Three small clamps hold a resolver's can on the back of a motor. Loosened, they let the can turn to its zero; tightened, they keep it there.
- Seat: flat, with M3 threads 29 mm from the can's axis; each screw pulls with about 1 kN.
- Can's rim: 52.4 mm across, its rear face 1 mm above the seat.
- Behind the rim: a groove 2 mm wide and 48 mm in diameter, then a band of 50.5 mm.
- The seat's lobe round each screw is 10 mm across.
- The clamp must go in with the can already in place.
- Workshop air with oil mist.
- 3,600 a year.

A clamp that only touched the rim would tilt under its screw. This one has a heel that stands on the seat and a toe, 1 mm higher, that presses on the rim. Just under half of the screw's pull reaches the rim.

The toe is 1.8 mm thick, so it slides sideways into the 2 mm groove. A diameter of 9 mm fits the lobe and lets the toe reach 1.7 mm over the rim while staying 0.5 mm off the groove's floor.

The hole of 3.4 mm weakens the middle. About 460 N on the toe, 3.5 mm out, bends the 5.6 × 1.8 mm that remains there with some 530 MPa. Mild steel would yield, and so would soft-annealed 42CrMo4, so I use 42CrMo4 quenched and tempered, which yields at about 900 MPa. Each clamp is turned as a drilled disc, and one milling cut makes the step. Zinc plating follows, then a bake of eight hours at about 200 °C, as steel this strong, kept under load, could otherwise crack from the hydrogen that plating leaves in it.

CAD program (CadQuery, mm):

```python
"""Resolver clamp. A servo cleat: its heel (+x) stands on the seat, its toe on the resolver's rim.

Drawn upside down: the screw's head bears on z = 0, and +z points to the seat.
"""

import cadquery as cq

CLEAR = {3: 3.4, 4: 4.5, 5: 5.5}  # clearance holes
SEAT_RECESS = 1
CAN_RIM_T = 2
CLAMP_D = 9
CLAMP_T = 1.8
CLAMP_HEEL = 2

step = CAN_RIM_T - SEAT_RECESS
clamp = (
    cq.Workplane("XY")
    .circle(CLAMP_D / 2)
    .circle(CLEAR[3] / 2)
    .extrude(CLAMP_T + step)
)
toe = (
    cq.Workplane("XY", origin=(CLAMP_HEEL - CLAMP_D / 2, 0, CLAMP_T))
    .rect(CLAMP_D, 2 * CLAMP_D)
    .extrude(step)
)

result = clamp.cut(toe)
```
